A return filter hangs into a hydraulic tank through its roof, which is only 4 mm steel sheet. The part gives the filter head a firm, flat, oil-tight seat.

From the filter's axis:
- The hole in the roof is 90 mm across; the filter bowl that passes it is 84 mm.
- The head's flange is 142 mm across and 10 mm thick, with four M8 × 20 screws, set in thread lock, on a 122 mm circle, at 45° to the tank's edges.
- The roof ends 80 mm behind the axis. A filler neck 74 mm across stands with its centre 120 mm away.
- The filter weighs about 2 kg, and its hose tugs at it. The oil is almost without pressure.
- Outdoors; 60 a year.

Four millimetres of sheet hold too little M8 thread and would bow under the flange. I weld on a ring of S235, cut by laser, then drilled and tapped. It is 12 mm thick: the screws reach 10 mm past the flange, so they get 10 mm of thread and don't touch the roof.

The bore is 90 mm, like the hole below, and leaves 3 mm round the bowl. Between bore and screw holes there is a 12 mm land for the seal. Oil can also creep between roof and ring, and the screw holes go right through, outside the seal. So the weld runs round the outside without a gap, and the thread lock must be a liquid one that also seals, on all 10 mm of thread. It is renewed whenever the head has been off. The outside is 146 mm, a little more than the flange, so the whole flange is supported. That leaves 7 mm to the roof's rear edge for the weld and about 10 mm to the neck. The top face is masked when the tank is painted.

The model, in build123d:

```python
"""Filter ring."""

import math
from build123d import *

BASE = (Align.CENTER, Align.CENTER, Align.MIN)
FILTER_HOLE = 90
FILTER_CIRCLE = 122
RING_T = 12


def circle_of(count, d, first=0, about=(0, 0)):
    return [(about[0] + d / 2 * math.cos(a), about[1] + d / 2 * math.sin(a)) for a in (math.radians(first + 360 * k / count) for k in range(count))]


def holes(d, *places):
    with Locations(*places):
        Hole(d / 2)


with BuildPart() as plate:
    Cylinder(73, RING_T, align=BASE)
    Hole(FILTER_HOLE / 2)
    holes(8, *circle_of(4, FILTER_CIRCLE, 45))

result = plate.part
```
